- Needed: 2,000,000 a year, for a resin-moulded bridge rectifier.
- It connects an AC lead to a diode chip on the far side of a screw slot, and to a clip foot on the near side.
- Datum: x from the slot's centreline, y up from the rectifier's underside, z forward from a plane 1.0 mm off the heat sink; stay in front of it.
- Lead: 1.25 mm wire running down at x 2.54, z 3.7; 2.2 mm head, underside at y 1.8; laid in from the front, pulled with 23 N.
- Chip: 3.3 mm square at (−5.4, 12.7), 5.25 W towards the sink.
- Clip foot: 1.2 × 2.2 mm (x by y) at (4.1, 10.7).
- Slot: x ±1.85, y 6.8 to 12.6; clearance 1.0 mm.
- Other live copper, clearance 0.7 mm: x above 5.9; x below −8.5; x below −0.4 up to y 5.6; x below −3.1 up to y 9.6; a clip that crosses in front of the plate at y 3.3 to 5.5, z 2.5 to 2.8.
- Resin surfaces at y 0 and 17.3, z 5.8; stay 0.9 mm inside.
- Current 11 A rms.

The way below the slot is taken by other live copper, so the plate goes over the top as a hook.

From the lead it climbs a stem 2.0 mm wide, which fits between the slot's insulation and the copper at x 5.9. The clip foot lands on this stem with 0.4 mm to spare each side. A crossbar 2.3 mm high leads to the chip's pad, 4.6 × 5.7 mm, which gives the heat room to spread.

In 0.6 mm copper the stem has 1.2 mm², or 9 A/mm² at 11 A. The edges round the slot leave about 1.1 mm of resin or more, and the inner corners have 2 mm radii.

It is stamped, with the lower edge folded forward as a flange 4.7 mm wide. A 1.5 mm fork, open to the front, receives the wire and holds back its head.

The model, in FreeCAD:

```python
"""Right AC plate."""

import math

import FreeCAD as App
import Part
from FreeCAD import Vector

HEIGHT = 17.3
THICK = 6.8
FRONT = 2.1  # lead row to the marked face, 1.7 to 2.3 on the KBU outline
BACK = THICK - FRONT  # lead row to the face that sits on the heat sink
SLOT_L = 5.8
SLOT_Y = 9.7
WALL = 1.2  # resin above and below the plates and round the slot
BACK_WALL = 1  # resin between the plates and the heat sink, which most of the heat crosses
PITCH = 5.08
LEAD_X = [(i - 1.5) * PITCH for i in range(4)]
PLATE_T, PLATE_BEND_R, CORNER_R = 0.6, 0.5, 0.4
GAP, BAR = 0.8, 2  # resin between two plates; narrowest copper
FORK_W, PRONG = 1.5, 0.9  # the prongs stand this far past the lead's axis
FORK_Z = BACK - BACK_WALL
FLANGE_Z = FORK_Z + PRONG
SEAT_Y = WALL + PLATE_T  # where a lead's head bears
ROOT_Y = SEAT_Y + PLATE_BEND_R  # where a flange's bend starts
TOP_Y = HEIGHT - WALL
OUTER_X, CLEAR_X, CLEAR_R = 10.5, 3.1, 2  # the frame's sides; its window round the slot
CLEAR_LOW, CLEAR_HIGH = SLOT_Y - SLOT_L / 2 - WALL, SLOT_Y + SLOT_L / 2 + WALL
MIDDLE_X, STEM_X = GAP / 2, CLEAR_X + BAR  # edges of the AC flanges
PAD_X = OUTER_X - BAR - GAP  # outer edge of the AC pads
PAD_A_HIGH = 9.6
RIGHT_AC_OUTLINE = [
    (STEM_X, ROOT_Y), (STEM_X, TOP_Y), (-PAD_X, TOP_Y), (-PAD_X, PAD_A_HIGH + GAP), (-CLEAR_X, PAD_A_HIGH + GAP),
    (-CLEAR_X, CLEAR_HIGH, CLEAR_R), (CLEAR_X, CLEAR_HIGH, CLEAR_R), (CLEAR_X, CLEAR_LOW, CLEAR_R),
    (MIDDLE_X, CLEAR_LOW), (MIDDLE_X, ROOT_Y)]
outline = RIGHT_AC_OUTLINE
lead_x = LEAD_X[2]

(right, _), (left, _) = outline[0], outline[-1]

# Flat plate, with its corners rounded
points = [Vector(corner[0], corner[1], 0) for corner in outline]
flat = Part.Face(Part.makePolygon(points + points[:1])).extrude(Vector(0, 0, PLATE_T))
for x, y, *radius in outline[1:-1]:
    middle = Vector(x, y, PLATE_T / 2)
    edges = [e for e in flat.Edges if e.CenterOfMass.distanceToPoint(middle) < 1e-4]
    flat = flat.makeFillet(radius[0] if radius else CORNER_R, edges)

# Flange, bent forward from the plate's lower edge
bend_z = PLATE_T + PLATE_BEND_R
outer_r = PLATE_BEND_R + PLATE_T
s = math.sqrt(0.5)
outer_start = Vector(left, ROOT_Y, 0)
outer_mid = Vector(left, ROOT_Y - outer_r * s, bend_z - outer_r * s)
outer_end = Vector(left, SEAT_Y - PLATE_T, bend_z)
inner_start = Vector(left, SEAT_Y, bend_z)
inner_mid = Vector(left, ROOT_Y - PLATE_BEND_R * s, bend_z - PLATE_BEND_R * s)
inner_end = Vector(left, ROOT_Y, PLATE_T)
outer_tip = Vector(left, SEAT_Y - PLATE_T, FLANGE_Z)
inner_tip = Vector(left, SEAT_Y, FLANGE_Z)
profile = Part.Wire([
    Part.Arc(outer_start, outer_mid, outer_end).toShape(),
    Part.makeLine(outer_end, outer_tip),
    Part.makeLine(outer_tip, inner_tip),
    Part.makeLine(inner_tip, inner_start),
    Part.Arc(inner_start, inner_mid, inner_end).toShape(),
    Part.makeLine(inner_end, outer_start)])
flange = Part.Face(profile).extrude(Vector(right - left, 0, 0))
part = flat.fuse(flange).removeSplitter()

# Fork for the lead, open to the front
fork_r = FORK_W / 2
fork_left = Vector(lead_x - fork_r, SEAT_Y, FORK_Z)
fork_bottom = Vector(lead_x, SEAT_Y, FORK_Z - fork_r)
fork_right = Vector(lead_x + fork_r, SEAT_Y, FORK_Z)
top_right = Vector(lead_x + fork_r, SEAT_Y, FLANGE_Z + PRONG)
top_left = Vector(lead_x - fork_r, SEAT_Y, FLANGE_Z + PRONG)
profile = Part.Wire([
    Part.Arc(fork_left, fork_bottom, fork_right).toShape(),
    Part.makeLine(fork_right, top_right),
    Part.makeLine(top_right, top_left),
    Part.makeLine(top_left, fork_left)])
part = part.cut(Part.Face(profile).extrude(Vector(0, -PLATE_T, 0)))

# Round the corners of the prongs
tips = [e for e in part.Edges
        if e.BoundBox.ZMin > FLANGE_Z - 1e-3 and e.BoundBox.YLength > PLATE_T / 2]
part = part.makeFillet(CORNER_R, tips)

result = part
Part.show(result)
```
